A pulse transformer in a forklift's motor controller has an E-shaped core, open at the top so that the wound coil can be lowered over its tongue. Design the yoke that closes it.

- The E is 108 mm wide and 24 mm deep. Its outer legs are 18 mm wide and end level; the 36 mm tongue between them stops 3 mm lower, as the air gap.
- Steel frames lie against the front and rear of the core. Two M5 screws run from frame to frame, 45 mm either side of the centre and 9 mm above the leg ends.
- Flux in the tongue: about 1.1 mWb at 450 A, an estimate. It divides equally between the outer legs and pulses up to 300 times a second.
- A fitter's hand may push with 200 N on the middle of the front face.
- Surrounding air reaches 50 °C, without airflow.
- 1,500 a year.

The yoke has to carry each half of the tongue's flux across to an outer leg without saturating. I made it 18 mm high, as wide as a leg: 0.55 mWb / (18 x 24 mm) = 1.3 T. At 12 mm it would reach 1.9 T and saturate.

It is a stack of stamped electrical steel laminations, 0.35 mm thick, lying in the plane of the E. The flux runs along the sheets, and the thin layers keep eddy currents small at 300 pulses a second. Length and depth follow the E, 108 x 24 mm, so that both legs are fully covered.

The two 5.5 mm holes clear the M5 screws. They sit above the middle of the legs, where the flux is still turning and only about half of a leg's share crosses the 12.5 mm of steel left.

Varnish bonds the layers into one bar. A push of 200 N midway between the screws then bends it with 200 x 90 / 4 = 4,500 Nmm, or under 3 MPa.

CAD program (CadQuery, mm):

```python
"""Yoke that closes the E. The origin is at mid-height of the closed core, 27 below the leg ends, with y up and the front face on z = 0."""

import cadquery as cq

CLEAR = {4: 4.5, 5: 5.5, 6: 6.6, 8: 9, 10: 11}
CORE = 108
STACK = 24
YOKE = CORE / 6
WINDOW_H = CORE / 2
CORE_H = WINDOW_H + 2 * YOKE
CORE_BOLTS = [(sx * (CORE - YOKE) / 2, (CORE_H - YOKE) / 2) for sx in (-1, 1)]

result = (
    cq.Workplane("XY")
    .center(0, (CORE_H - YOKE) / 2)
    .rect(CORE, YOKE)
    .extrude(-STACK)
    .cut(cq.Workplane("XY").pushPoints(CORE_BOLTS).circle(CLEAR[5] / 2).extrude(-STACK))
)
```
